Sliding inside a valve's lever, this block locks it to a notched plate and must carry 55 N m between them. From the stem's axis and the platform's top, the plate has notches 15° apart up to +29 mm, 4.5 mm wide at crests of 33.5 mm radius, 3.5 mm deep, with 15° flanks. A 4 mm link pin, 198 mm out at +35.4 mm, pulls the block 5.8 mm outward, dips 0.4 mm on the way, and runs between cheeks 15.6 mm apart. An 11 mm spring, 35 mm long as fitted, starts 152 mm out at +39 mm against a 4 mm blade of the lever and pushes the block inward; two 9.5 mm posts of the lever, 107 and 170 mm out, carry it from below on 15 mm washers, whose tops are at +29.7 mm. The lever leaves 45.3 mm above the platform. Its guides for the block, 31 to 80 mm out, leave at least 34.4 mm between them at the platform's level, and lean in 0.6° a side up to 5 mm corners; one more, 181 mm out, leaves 19.25 mm at +37 mm, where it starts, and leans in alike. Annual need: 8,000.

At 32 mm radius, 55 N m is 1.7 kN. I give the nose two tapered teeth that enter 3.2 mm. Their contact is 27.5 mm high, and the root is 4.6 mm thick; one tooth alone would see 1,720 × 1.9/97, about 34 MPa. That suits 30% glass-filled nylon, injection moulded, and the 5.8 mm stroke clears the notches by 2.6 mm.

The nose is 34 mm wide, with 5 mm radii on its upper corners, and runs between guides in the lever. Behind it a 19 mm bar reaches out to the link pin. Its tail is two prongs with an upright eye of 4.2 × 5 mm, which lets the pin dip without binding.

The top is cored into cells with walls of about 3 mm. One of them, 1 mm longer than the fitted spring, holds the spring during assembly until the lever's blade takes it over. Slots 11 mm wide, and longer by the stroke, let the two posts through.

The model, in CadQuery:

```python
"""Latch. The stem's axis is z, and the lever points to -x.
Heights count from the pipe's axis, 175 mm below the platform's top."""

from math import atan2, cos, degrees, hypot, radians, sin, sqrt, tan
import cadquery as cq

DRAFT, RIB_DRAFT = 1, 0.6
PLAY = 0.3
SEATED = 0.03
TRAVEL, STEPS = 90, 6
STEP = TRAVEL / STEPS
PLATFORM_Z = 175
CREST_R = 33.5
NOTCH_DEPTH = 3.5
NOTCH_W = 4.5
NOTCH_FLANK = 15
TOOTH_CORNER = 0.7
ROOT_R = CREST_R - NOTCH_DEPTH
REACH = 300
PIVOT_X = -201
PIVOT_Z = 222
HANDLE_RIB = 2.5
GUIDE_RIB = 4
GUIDE_CORNER = 5
POST_X = (-107, -170)
LINK_ARM = 12
SWING = 28
LINK_X, LINK_Z = LINK_ARM * sin(radians(SWING / 2)), -LINK_ARM * cos(radians(SWING / 2))
STROKE = 2 * LINK_X
NOSE_W, NOSE_X, NOSE_Z, NOSE_RIB, NOSE_RIB_H = 34, -89, 176.5, 6, 1.5
BAR_W, BAR_X, BAR_Z0, BAR_Z1, LATCH_WALL, TEETH, CELLS = 19, -183, 205, 220, 3, 2, 3
TAIL_W, TAIL_H, PRONG, EYE_W, EYE_H, POST_SLOT = 15, 11, 4.5, 4.2, 5, 11
SPRING_D = 11
SPRING_L = 35
SPRING_X = -152
POCKET_SLACK = 1  # the spring's pocket is so much longer than the spring as fitted


def lean(height, angle=DRAFT):
    return height * tan(radians(angle))


def polar(r, angle, center=(0, 0)):
    return center[0] + r * cos(radians(angle)), center[1] + r * sin(radians(angle))


def drafted(x0, x1, width, z0, z1, angle=RIB_DRAFT, y=0):
    """A block from z0 to z1 with walls that lean in by the angle."""
    inset = 2 * lean(abs(z1 - z0), angle)
    return (
        cq.Workplane("XY", origin=((x0 + x1) / 2, y, z0))
        .rect(x1 - x0, width)
        .workplane(offset=z1 - z0)
        .rect(x1 - x0 - inset, width - inset)
        .loft(ruled=True)
    )


def tooth(middle, grown):
    """The points along a tooth with rounded corners, its walls moved out by so much."""
    slope = tan(radians(NOTCH_FLANK))
    normal = 90 + NOTCH_FLANK
    corner = TOOTH_CORNER / cos(radians(NOTCH_FLANK))
    flank = NOTCH_W / 2 - SEATED - CREST_R * slope  # half the width, extended to the axis

    tip_x = ROOT_R + PLAY + TOOTH_CORNER
    tip = (tip_x, flank + tip_x * slope - corner)
    tip_r = TOOTH_CORNER + grown

    root_y0 = flank + corner
    reach = CREST_R + PLAY - TOOTH_CORNER
    root_x = (sqrt(reach**2 * (1 + slope**2) - root_y0**2) - root_y0 * slope) / (1 + slope**2)
    root = (root_x, root_y0 + root_x * slope)
    root_r = TOOTH_CORNER - grown
    outward = degrees(atan2(root[1], root[0]))

    half = [polar(tip_r, a, tip) for a in (180, (180 + normal) / 2, normal)]
    half += [polar(root_r, a, root) for a in (normal - 180, (normal - 180 + outward) / 2, outward)]
    points = [(x, -y) for x, y in reversed(half)] + half
    return [polar(hypot(x, y), middle + degrees(atan2(y, x))) for x, y in points], outward


def toothed(sketch, grown=0):
    """A sector behind the lock plate, with the latch's teeth on its arc."""
    span, back = 40, NOSE_X - 2 * NOSE_RIB_H
    r = CREST_R + PLAY - grown
    side = -back * tan(radians(span))
    angle = 180 - span
    sketch = sketch.moveTo(back, side).lineTo(*polar(r, angle))
    for i in range(TEETH):
        middle = 180 + (i - (TEETH - 1) / 2) * STEP
        p, half = tooth(middle, grown)
        sketch = (
            sketch.threePointArc(polar(r, (angle + middle - half) / 2), p[0])
            .threePointArc(p[1], p[2])
            .lineTo(*p[3])
            .threePointArc(p[4], p[5])
            .lineTo(*p[6])
            .threePointArc(p[7], p[8])
            .lineTo(*p[9])
            .threePointArc(p[10], p[11])
        )
        angle = middle + half
    return (
        sketch.threePointArc(polar(r, (angle + 180 + span) / 2), polar(r, 180 + span))
        .lineTo(back, -side)
        .close()
    )


def between_guides():
    """The nose's section, with leaning sides and round upper corners."""
    top = NOSE_W / 2 - lean(BAR_Z1 - PLATFORM_Z, RIB_DRAFT)
    return (
        cq.Workplane("YZ")
        .polyline([(-NOSE_W / 2, PLATFORM_Z), (NOSE_W / 2, PLATFORM_Z), (top, BAR_Z1), (-top, BAR_Z1)])
        .close()
        .extrude(-REACH)
        .edges("|X and >Z")
        .fillet(GUIDE_CORNER)
    )


def latch_hollows():
    """All that opens in the latch's top."""
    t, pocket_x = LATCH_WALL, SPRING_X - POCKET_SLACK

    # cells
    floor = NOSE_Z + t
    pitch = (-NOSE_X - CREST_R) / CELLS
    ribs = [(NOSE_X - CREST_R) / 2 + (i - (CELLS - 2) / 2) * pitch for i in range(CELLS - 1)]
    starts = [NOSE_X + t] + [x + HANDLE_RIB / 2 for x in ribs]
    ends = [x - HANDLE_RIB / 2 for x in ribs] + [0]
    cells = [drafted(x0, x1, NOSE_W - 2 * t - 1, BAR_Z1, floor) for x0, x1 in zip(starts, ends)]
    front_r = CREST_R + t + 1
    front = cq.Solid.makeCone(
        front_r + lean(BAR_Z1 - floor, RIB_DRAFT), front_r, BAR_Z1 - floor, cq.Vector(0, 0, floor), cq.Vector(0, 0, 1)
    )
    cells[-1] = cells[-1].cut(cq.Workplane(obj=front))

    # trough: the spring is pressed into its middle pocket first, and stays there until the handle's blade takes it over
    trough = [
        drafted(x0, x1, BAR_W - 2 * t, BAR_Z1, BAR_Z0 + t)
        for x0, x1 in (
            (BAR_X + t, pocket_x - t),
            (pocket_x, SPRING_X + SPRING_L + lean(SPRING_D, RIB_DRAFT)),
            (SPRING_X + SPRING_L + t, NOSE_X - 1),
        )
    ]

    # for the handle's posts and blade
    wider = 2 * lean(BAR_Z1 - BAR_Z0, RIB_DRAFT)
    slots = (
        cq.Workplane(cq.Plane((0, 0, BAR_Z1), (1, 0, 0), (0, 0, -1)))
        .pushPoints([(x + STROKE / 2, 0) for x in POST_X])
        .slot2D(STROKE + POST_SLOT + wider, POST_SLOT + wider)
        .extrude(BAR_Z1 - BAR_Z0, taper=RIB_DRAFT)
    )
    blade = drafted(POST_X[1], SPRING_X + STROKE + 1, GUIDE_RIB + 1, BAR_Z0, BAR_Z1, -RIB_DRAFT)
    return cells + trough + [slots, blade]


def latch_eye():
    """The short upright slot for the link pin, through both prongs."""
    return (
        cq.Workplane("XZ")
        .center(PIVOT_X + LINK_X, PIVOT_Z + (LINK_Z - LINK_ARM) / 2)
        .slot2D(EYE_H, EYE_W, 90)
        .extrude(BAR_W / 2, both=True)
    )


tail_x = PIVOT_X + LINK_X - EYE_W / 2 - TAIL_H / 2

# nose: its teeth grow upward as the lock plate's notches do
nose_h = BAR_Z1 - PLATFORM_Z
growth = lean(nose_h, RIB_DRAFT)
nose = toothed(cq.Workplane("XY", origin=(0, 0, PLATFORM_Z)))
nose = toothed(nose.workplane(offset=nose_h), growth).loft(ruled=True)

# the nose's side view, with the step below the bar
rear_x = NOSE_X - NOSE_RIB_H
profile = (
    cq.Workplane("XZ")
    .polyline(
        [
            (0, NOSE_Z),
            (0, BAR_Z1),
            (rear_x + growth, BAR_Z1),
            (rear_x + lean(BAR_Z0 - PLATFORM_Z, RIB_DRAFT), BAR_Z0),
            (NOSE_X - lean(BAR_Z0 - NOSE_Z), BAR_Z0),
            (NOSE_X, NOSE_Z),
        ]
    )
    .close()
    .extrude(NOSE_W, both=True)
)

# the flat ends on either side of the teeth
cheek = (
    cq.Workplane("XZ", origin=(0, NOSE_W / 2, 0))
    .polyline([(-ROOT_R, PLATFORM_Z), (0, PLATFORM_Z), (0, BAR_Z1), (-ROOT_R + growth, BAR_Z1)])
    .close()
    .extrude(5, both=True)
)
nose = nose.intersect(between_guides()).intersect(profile).cut(cheek).cut(cheek.mirror("XZ"))

bar = drafted(BAR_X, NOSE_X, BAR_W, BAR_Z0, BAR_Z1)
latch = nose.union(bar)
for y in (-(TAIL_W - PRONG) / 2, (TAIL_W - PRONG) / 2):
    latch = latch.union(drafted(tail_x, BAR_X + 1, PRONG, BAR_Z0, BAR_Z0 + TAIL_H, y=y))
for space in latch_hollows() + [latch_eye()]:
    latch = latch.cut(space)

# on the nose's rear face
rib = drafted(NOSE_X - NOSE_RIB_H, NOSE_X + 1, NOSE_RIB, NOSE_Z, BAR_Z0, -DRAFT)
result = latch.union(rib)
```
